At the front of a spray gun this part clamps the air cap, and slackening it lets the cap be turned. It also encloses the room through which fan air reaches the back of the cap.

Datum: the front face of the cap's flange, counting rearward.

- Cap: 20.8 mm body in front of the datum; flange 24.6 mm in diameter and 3 mm thick.
- A loose plastic washer, 1 mm thick, 24.8 mm outside and 21 mm inside, lies on the flange's front.
- Sprayhead: male M35 × 1 thread from 11.5 to 16.5 mm. Fan air leaves its front face, at 11.5 mm, on a 13.25 mm radius.
- The gun's head begins at 21 mm. Stay within 44 mm diameter.

If the cap is blocked, 7 bar behind it pushes forward with 333 N. Paint mist and thinner settle on the outside. 1,500 a year; light, please.

A turned ring in 6061-T6 aluminium, anodised with the thread masked, is light and needs no other process.

At the front, a lip with a 21 mm bore passes the cap's body and bears on the washer. Behind it a 25 mm bore holds washer and flange, then opens in a cone to 32 mm, so that fan air can flow in from its 13.25 mm radius to the cap.

The M35 thread is cut from the rear, behind a 2 mm relief, and engages for 4 mm. The ring ends 3 mm short of the head, and the step in front of its relief stands 1 mm short of the sprayhead's front face, so with the washer in place it clamps the cap first.

Outside it tapers from 25.2 mm to a 39.4 mm band for the hand. Clamping the cap against 333 N takes about 1.6 N·m at a friction of 0.15, or 82 N round the band; were it smooth, fingers wet with thinner, at a friction of 0.2, would have to pinch with some 200 N, about twice what a hand gives. So the band has a straight knurl of 1 mm pitch over its full 5.9 mm, cut 0.4 mm deep on the same lathe before the ring is bored. With 100 N from each side, the knurl has to hold 82 / 200 = 0.41 of the pinch, which skin pressed into its 45° grooves does even when wet. The grooves leave 1.7 mm of wall over the thread's relief and are open at both ends, so paint brushes out. The thinnest wall that holds the cap, just behind the lip, is about 1.3 mm. With 333 N on the cap it sees some 333 / 105 mm² = 3 MPa, so wall thickness is set by handling, not pressure.

CAD program (CadQuery, mm):

```python
"""Retaining ring.

Stations count rearward along X; the brief's datum, the front face of the cap's flange, is station 9.5.
The finished ring has its origin on its own front face, 3.5 mm in front of that datum.
"""

import cadquery as cq

CAP_FLANGE_X = 9.5
RING_X, BAND_X, RING_END_X, RING_D, RING_BORE = 6, 20.1, 27.5, 39.4, 21
RING_THREAD, RING_THREAD_X = (35, 1), 22  # M35 x 1
SEAT_T = 1
KNURL, KNURL_DEPTH = 124, 0.4  # grooves round the band, 1 mm apart, for wet fingers

RING_OUT = [(RING_X, 25.2), (BAND_X - 0.6, 37.8), (BAND_X, RING_D), (RING_END_X - 1.5, RING_D), (RING_END_X, 37)]
RING_IN = [(RING_X, RING_BORE), (CAP_FLANGE_X - SEAT_T, RING_BORE), (CAP_FLANGE_X - SEAT_T, 25), (13, 25),
           (RING_THREAD_X - 2, 32), (RING_THREAD_X - 2, 35.2), (RING_THREAD_X, 35.2), (RING_THREAD_X, RING_THREAD[0]),
           (RING_END_X - 0.3, RING_THREAD[0]), (RING_END_X, RING_THREAD[0] + 0.6)]

# The half section between the two profiles, given in stations and diameters
points = [(x, d / 2) for x, d in RING_OUT + RING_IN[::-1]]
half = (
    cq.Sketch()
    .polygon(points + points[:1])
    .vertices(cq.selectors.NearestToPointSelector((*points[0], 0)))
    .fillet(2)
    .reset()
)

ring = (
    cq.Workplane("XY")
    .placeSketch(half)
    .revolve(360, (0, 0, 0), (1, 0, 0))
    .translate((-RING_X, 0, 0))
)

# The band's straight knurl; its grooves run out at the chamfers on either side
knurl = (
    cq.Workplane("YZ")
    .polarArray(RING_D / 2, 180 / KNURL, 360, KNURL)
    .polygon(4, 2 * KNURL_DEPTH)
    .extrude(RING_END_X - RING_X + 1)
)

result = ring.cut(knurl)
```
